- Carries a 20 kg stove door on an upright 8 mm pin and stops it at 100 degrees. Two arms per door, 362 mm apart.
- Datum: pin axis, door shut. "Behind" is toward the stove, "inboard" toward the door's middle.
- Door pocket round the arm: 20 mm high, including a 2.5 mm washer. Its walls are 8 in front of the pin, 8.5 outboard and 37.5 inboard.
- Door's back face 17 behind; outer edge 14 outboard.
- Stove: front face 25 behind, ending 28 inboard. Its side wall is 24 inboard, from 30 behind.
- The arm is welded to an upright plate whose outer face is 18 inboard, from 34 to 88 behind.
- Loads per arm: 178 N sideways and 100 N down. At the stop, 33 Nm from a push on the handle.
- Hot, dry.
- 4,000 a year.

The door's rim has to swing into the arm, so the arm is a gooseneck. The rim's rear corner sweeps a 22 mm radius about the pin, and the neck's inside radius is 23. Outside it is 35, which stays within the pocket and passes round the stove's front corner to the weld plate.

I laser cut it from 15 mm S355 plate; with the washer, that leaves 2.5 mm of play in the pocket. The eye's radius is only 7, since the pocket wall is 8 away. Its hole is drilled and reamed to 8.2, because a laser edge would wear the pin.

Behind the eye the arm is cut to a slope that matches the rim at 100 degrees, so the stop is a flat face and not a corner. There, 33 Nm on a neck 12 x 15 gives 33,000 / 360, about 90 MPa.

The model, in OpenSCAD:

```openscad
// Hinge arm. A gooseneck that the door's rim swings into; fully open, the rim lies flat on the slope behind the eye

$fn = 192;

LIGHT = 3;
BAR = 6;
PIVOT_BORE = 8.2;
BOX_X = 304;
PIN_AT = [328, -22];
DOOR_SWING = 100;
POCKET = [46, 20];
POCKET_AT = [313.5, 181];
ARM_T = 15;
EYE_R = 7;
NECK_R = [23, 35];
RIM_FACE = POCKET_AT[0] + POCKET[0] / 2 - PIN_AT[0];
HINGE_Y = 39;

root = BOX_X + BAR - PIN_AT[0];
tail = HINGE_Y + 22 - PIN_AT[1];
inner = NECK_R[0];
outer = NECK_R[1];
eps = 0.01;

// A rectangle between four edges.
module patch(u0, u1, v0, v1) {
    translate([min(u0, u1), min(v0, v1)])
        square([abs(u1 - u0), abs(v1 - v0)]);
}

module rim() {
    rotate(DOOR_SWING) patch(RIM_FACE, outer, 0, outer);
}

module reach() {
    difference() {
        patch(-(inner + outer) / 2, 0, -EYE_R, EYE_R);
        rim();
    }
}

module leg() {
    polygon([[root, EYE_R], [4, EYE_R], [4, 40], [root + 10, tail], [root, tail]]);
}

// Fillet between the slope and the inside of the neck, drawn square to the open rim.
module neck_fillet() {
    u = RIM_FACE + LIGHT;
    v = sqrt(pow(inner - LIGHT, 2) - u * u);
    touch = atan2(v, u);
    steps = 32;

    rotate(DOOR_SWING)
        polygon(concat(
            [for (i = [0 : steps])
                let (a = touch + (180 - touch) * i / steps)
                [u + LIGHT * cos(a), v + LIGHT * sin(a)]],
            [[RIM_FACE - eps, v], [RIM_FACE - eps, inner]]
        ));
}

module profile() {
    difference() {
        union() {
            difference() {
                union() {
                    intersection() {
                        circle(outer);
                        patch(-outer, 0, -EYE_R, outer);
                    }
                    leg();
                }
                circle(inner);
            }
            circle(EYE_R);
            reach();
            neck_fillet();
        }
        circle(d = PIVOT_BORE);
    }
}

linear_extrude(ARM_T, center = true) profile();
```
